Inside a robot's balancer three nested coil springs push on a disc at the end of a pull rod. Design that disc. Distances count backward from the rod's end face.

- Rod: 45 mm in diameter, with an M20 thread 42 mm deep in its end. The rod pulls forward, the springs push back.
- Springs, outside and inside diameter: 252/192, 186/142 and 136/104 mm. Their ends sit at 78, 72 and 66 mm.
- They push with 34, 18 and 9.5 kN at full stroke, and must stay centred.
- The can round it is bored 260 mm. Its closed end lies 101 mm back with the rod fully in, and has a 16 mm corner radius and a 150 mm hole in the middle.
- Clean and dry inside.
- 300 a year.

The springs load the disc like a plate on a central hub, so it should be thickest in the middle. Ductile iron, cast in green sand and turned all over, gives that shape cheaply at 300 a year.

The front is stepped. Pilots of 190, 140 and 102 mm stand 6 mm high, each 2 mm smaller than the spring it centres, and each inner spring sits on the pilot of the one round it. The steps thicken the disc to 36 mm at the 72 mm hub. There the bending stress is about 3.6 kN m / (226 mm × 36²/6 mm²) = 74 MPa.

The back edge steps in from 252 to 224 mm, which clears the can's corner radius with the rod fully in. The hub runs forward and takes the rod's end in a socket 12 mm deep. An M20 screw goes in from behind, its head sunk in a 34 mm bore.

The part in build123d (millimetres):

```python
"""Balancer piston."""

import math
from collections import namedtuple
from build123d import *

Round = namedtuple("Round", "start outside inside tips nose track", defaults=((), 0, 0, 0))


def front(x, y=0, z=0):
    return Plane((x, y, z), (0, 1, 0), (1, 0, 0))


LEAD = 0.6  # lead-in chamfers
PITCH = {3: 0.5, 4: 0.7, 5: 0.8, 6: 1, 8: 1.25, 10: 1.5, 12: 1.75, 16: 2, 20: 2.5, 27: 2}
TAP_DRILL = {3: 2.5, 4: 3.3, 5: 4.2, 6: 5, 8: 6.8, 10: 8.5, 12: 10.2, 16: 14, 20: 17.5, 27: 25}
CENTRE = [(0, 0)]
SEAL_LEAD = 20
ROD_D = 45
SPRING_STEP, SPRING_PILOTS = 6, (190, 140, 102)  # each spring stands on the pilots of the one round it
PISTON_FACE = -78
PISTON = Round(-96, [(224, -88), (252, PISTON_FACE), *[(d, PISTON_FACE + k * SPRING_STEP) for k, d in enumerate(SPRING_PILOTS, 1)], (72, 12)],
               [(34, -34), (22, 0), (ROD_D + 0.1, 12)])


def flank(start, steps, side, tips=0, nose=0, track=0):
    """The (radius, z) corners of a Round's outside (side 1) or inside (side -1), with a lead-in on each edge."""
    points, z = [], start
    for k, (d, end) in enumerate(steps):
        leads = []
        for other in (k - 1, k + 1):
            drop = side * (d - steps[other][0]) / 2 if 0 <= other < len(steps) else LEAD
            beyond = 2 * other - k
            groove = 0 <= beyond < len(steps) and side * (steps[beyond][0] - d) >= 0
            leads.append(min(LEAD, drop) if d != tips and (side > 0 or d >= 20) and (0 < drop <= LEAD or drop >= 1) and not groove else 0)
        points += [(d / 2 - side * leads[0], z), (d / 2, z + leads[0]), (d / 2, end - leads[1]), (d / 2 - side * leads[1], end)]
        z = end
    if nose:
        first = 4 * ([d for d, _ in steps].index(track) if track else -(nose > 0))
        tip, foot = (first + 3, first + 2) if nose > 0 else (first, first + 1)
        r, z = points[foot][0], points[tip][1]
        points[tip], points[foot] = (r - abs(nose), z), (r, z - nose / math.tan(math.radians(SEAL_LEAD)))
    return [p for p, before in zip(points, [(-1, 0)] + points) if math.dist(p, before) > 1e-6]


def outline(points, face=Plane.XY, radius=0):
    with BuildSketch(face) as sketch:
        turning = sum(a[0] * b[1] - b[0] * a[1] for a, b in zip(points, points[1:] + points[:1]))
        Polygon(*(points if turning > 0 else points[::-1]), align=None)
        if radius:
            fillet(sketch.vertices(), radius)
    return sketch.sketch


def half_section(shape):
    """The section of a Round, to be revolved about z."""
    inside = shape.inside or [(0, shape.outside[-1][1])]
    return outline(flank(shape.start, shape.outside, 1, shape.tips, shape.nose, shape.track) + flank(shape.start, inside, -1)[::-1], Plane.XZ)


def pad(face, width, height, radius=0, spots=CENTRE):
    """A rectangle with round corners; with a radius of half its smaller side, an oval."""
    with BuildSketch(face) as sketch:
        with Locations(*spots):
            if 2 * radius >= min(width, height):
                SlotOverall(max(width, height), min(width, height), rotation=90 * (height > width))
            elif radius:
                RectangleRounded(width, height, radius)
            else:
                Rectangle(width, height)
    return sketch.sketch


def oval(face, width, height, spots=CENTRE):
    return pad(face, width, height, min(width, height) / 2, spots)


def key_outline(key, play=0):
    """A DIN 6885 A key on the +x side of its shaft, at the floor of its seat."""
    return oval(front(key.shaft / 2 - key.height * 0.6, 0, (key.start + key.end) / 2), key.width - play, key.end - key.start - play)


def ream_drill(d):
    return d - (0.2 if d <= 13 else 0.5)


def drilled_depth(holes):
    """How deep the drill's full diameter goes."""
    return holes.depth + (3 * PITCH[holes.d] if holes.kind == "tap" else 0.5 if holes.kind == "ream" else 0)


def hole_shape(holes):
    r, deep = holes.d / 2, drilled_depth(holes)
    points = [(holes.head[0] / 2, 0), (holes.head[0] / 2, -holes.head[1]), (r, -holes.head[1])] if holes.head else [(r, 0)]
    points += [(r, -holes.depth)]
    if deep > holes.depth:
        core = TAP_DRILL[holes.d] / 2 if holes.kind == "tap" else ream_drill(holes.d) / 2
        points += [(core, -holes.depth), (core, -deep)]
        deep += core / math.tan(math.radians(59))
    with BuildPart() as hole:
        revolve(outline([(0, 0)] + points + [(0, -deep)], Plane.XZ), Axis.Z)
    return hole.part


def drill(table):
    """Cuts each row of a table of holes, at all its spots, into the piece that is being built."""
    shapes = [(holes, hole_shape(holes).solid()) for holes in table]
    add([shape.moved(holes.face.location * Pos(*spot)) for holes, shape in shapes for spot in holes.spots], mode=Mode.SUBTRACT)


shape = PISTON
holes = ()
keyways = ()

with BuildPart() as piece:
    revolve(half_section(shape), Axis.Z)
    if holes:
        drill(holes)
    for key in keyways:
        extrude(key_outline(key), key.height, mode=Mode.SUBTRACT)

result = piece.part
```
